- Joins a ring magnet to a servo motor's shaft and closes the magnet's flux on the inside.
- Datum: rear face of the shaft's 8 mm collar, measured rearward.
- Shaft: straight knurl 7.08 mm across from 1.0 to 9.3 mm, then a ground seat of 6.98 mm to 23.5 mm. The last 4.8 mm of the seat belong to another part.
- Magnet: sintered neodymium, six poles, 14 x 11 x 16 mm; brittle, and it hardly grows when warm.
- Stator core: 2.8 to 19.0 mm, bore 14.6 mm. The magnet must lie within or very near that length.
- Torque 0.191 N m at peak, up to 5000 rpm, rotor near 95 °C.
- The rotor is balanced in two planes, and this part must offer the front one.
- 12,000 a year.

The hub has to be magnetic and true to its bore, so it is turned from free-cutting steel, with the bore reamed in the same chucking as the outside.

A 7 mm bore takes the knurl's press for torque and runs on the ground seat for centring. Pressing the brittle magnet on as well could crack it: from 20 to 95 °C the hub grows about 0.01 mm and the magnet hardly at all. The hub is therefore 10.8 mm across, which leaves 0.1 mm all round for elastic adhesive. At peak torque the bond carries only about 0.07 MPa.

A pilot of 10.94 mm, 1 mm long, centres the magnet while the glue sets. A lip 13.5 mm across and 2.6 mm thick stops the magnet at the right place along the core. The lip is also the front balancing plane, and stays smaller than the magnet, so it clears the stator.

The model, in build123d:

```python
"""Rotor hub."""

from build123d import *

LEAD_IN = 0.3
MAGNET_LENGTH = 16
ROTOR_HUB_D, ROTOR_HUB_BORE = 10.8, 7  # leaves 0.1 for an elastic adhesive, cured at 80 C, so that the warm hub doesn't strain the magnet
MAGNET_PILOT_D, MAGNET_PILOT_H = 10.94, 1  # centres the magnet, and stays dry
ROTOR_LIP_D = 13.5
ROTOR_LIP_H = 2.6
ROTOR_HUB_LENGTH = ROTOR_LIP_H + MAGNET_LENGTH + 0.1


def half_section(points):
    """A closed outline of (radius, z), to be revolved about Z."""
    with BuildSketch(Plane.XZ) as section:
        with BuildLine():
            Polyline(*points, close=True)
        make_face()
    return section.sketch


def rotor_hub_outline():
    hub, pilot, lip, bore, length = ROTOR_HUB_D / 2, MAGNET_PILOT_D / 2, ROTOR_LIP_D / 2, ROTOR_HUB_BORE / 2, ROTOR_HUB_LENGTH
    pilot_end = ROTOR_LIP_H + MAGNET_PILOT_H
    return [(bore, LEAD_IN), (bore + LEAD_IN, 0), (lip, 0), (lip, ROTOR_LIP_H), (pilot, ROTOR_LIP_H), (pilot, pilot_end), (hub, pilot_end + LEAD_IN),
            (hub, length - LEAD_IN), (hub - LEAD_IN, length), (bore, length)]


with BuildPart() as hub:
    revolve(half_section(rotor_hub_outline()))

result = hub.part
```
